The operator sets the height of a welding head with this part, by fingers alone. It sits on the upper journal of a lead screw with 2 mm of lead. The journal is 5 mm in diameter and stands 11 mm above the flange of a bronze bush. It has a flat 0.4 mm deep and 5 mm long, centred 5.5 mm above that flange. The head weighs 41 N and pulls the screw down, so the part also bears on the 12 mm wide flange and carries that weight while it turns. It must come off again for service. Quantity: 200 a year, indoors, handled daily.

Lifting 41 N on a 2 mm lead takes 41 x 2 / (2π x 0.3) = 44 N·mm, if the thread is 30% efficient. At a radius of 11 mm that is 4 N, plus a little for the flange. A 22 mm knob is therefore large enough for two fingers, and a straight knurl gives the grip.

It is 11 mm high, as tall as the journal, so the shaft ends level with the top. The bore is reamed to 5.03 mm right through. Halfway up, an M4 set screw comes in from the side and lands on the journal's flat. The flat stops the knob from slipping round, and its ends stop the screw from sliding out under the head's weight.

C360 brass turns and taps quickly from bar. Chrome plating keeps it clean under daily handling and runs well against the bronze flange; the bore and thread are masked.

The part in build123d (millimetres):

```python
"""Height knob. Straight knurl all round."""

import math
from typing import NamedTuple
from build123d import *

DOWN = (0, 0, -1)
BACK = (0, 1, 0)
HANGING = (Align.CENTER, Align.CENTER, Align.MAX)
PITCH = {3: 0.5, 4: 0.7, 5: 0.8, 6: 1, 8: 1.25, 10: 1.5, 14: 1}
TAP_DRILL = {3: 2.5, 4: 3.3, 5: 4.2, 6: 5, 8: 6.8, 10: 8.5, 14: 13}
LEAD_IN = 0.5
SLIP = 0.03
POINT = 118


class Holes(NamedTuple):
    """Like holes in one face: out is the face's normal, at are the mouths."""
    out: tuple
    at: list
    d: float
    depth: float
    kind: str = "drill"  # drill, flat, tap, ream or bore
    through: bool = True
    cbore: tuple = (0, 0)
    fine: float = 0  # the pitch of a fine thread

    @property
    def pitch(self):
        return self.fine or PITCH.get(self.d, 0)

    @property
    def core(self):
        return self.d - self.fine if self.fine else TAP_DRILL.get(self.d)

    @property
    def drill_depth(self):
        return self.depth + (0 if self.through else {"tap": 3 * self.pitch, "ream": 1}.get(self.kind, 0))


def tapped(m, out, at, depth, through=False):
    return Holes(out, at, m, depth, "tap", through)


JOURNAL_D = 5
KNOB_D, KNOB_H = 22, 11
KNOB_GRUB = tapped(4, BACK, [(0, KNOB_D / 2, KNOB_H / 2)], (KNOB_D - JOURNAL_D) / 2 + 1, True)


def facing(at, out):
    return Plane(origin=at, z_dir=out).location


def pierce(*tables):
    """Cuts the holes into the part that is being built."""
    for h in tables:
        mouths = [facing(p, h.out) for p in h.at]
        small = {"tap": h.core, "ream": round(h.d) - 0.2}.get(h.kind, h.d)
        with Locations(*mouths):
            Cylinder(h.d / 2, h.depth, align=HANGING, mode=Mode.SUBTRACT)
            if h.cbore[0]:
                Cylinder(h.cbore[0] / 2, h.cbore[1], align=HANGING, mode=Mode.SUBTRACT)
            if h.kind in ("ream", "bore"):
                Cone(h.d / 2, h.d / 2 + LEAD_IN, LEAD_IN, align=HANGING, mode=Mode.SUBTRACT)
            if h.drill_depth > h.depth:
                Cylinder(small / 2, h.drill_depth, align=HANGING, mode=Mode.SUBTRACT)
        if not h.through and h.kind in ("drill", "tap", "ream"):
            with Locations(*[m * Pos(Z=-h.drill_depth) for m in mouths]):
                Cone(0, small / 2, small / 2 / math.tan(math.radians(POINT / 2)), align=HANGING, mode=Mode.SUBTRACT)


def outline(corners, plane=Plane.XY):
    """A sketch through corners (u, v) or (u, v, radius)."""
    points = [c[:2] for c in corners]
    turn = sum(a[0] * b[1] - a[1] * b[0] for a, b in zip(points, points[1:] + points[:1]))
    with BuildSketch(plane) as s:
        Polygon(*(points if turn > 0 else points[::-1]), align=None)
        for c in corners:
            if len(c) > 2:
                fillet(s.vertices().sort_by_distance((c[0], c[1], 0))[0], c[2])
    return s.sketch


def spin(profile):
    """Revolves (radius, z) corners about Z."""
    revolve(outline(profile, Plane.XZ), Axis.Z)


def rod_profile(d, length):
    return [(0, 0), (d / 2 - LEAD_IN, 0), (d / 2, LEAD_IN), (d / 2, length - LEAD_IN), (d / 2 - LEAD_IN, length), (0, length)]


KNOB_BORE = Holes(DOWN, [(0, 0, 0)], JOURNAL_D + SLIP, KNOB_H, "ream")

with BuildPart() as p:
    spin(rod_profile(KNOB_D, KNOB_H))
    pierce(KNOB_BORE, KNOB_GRUB)

result = p.part
```
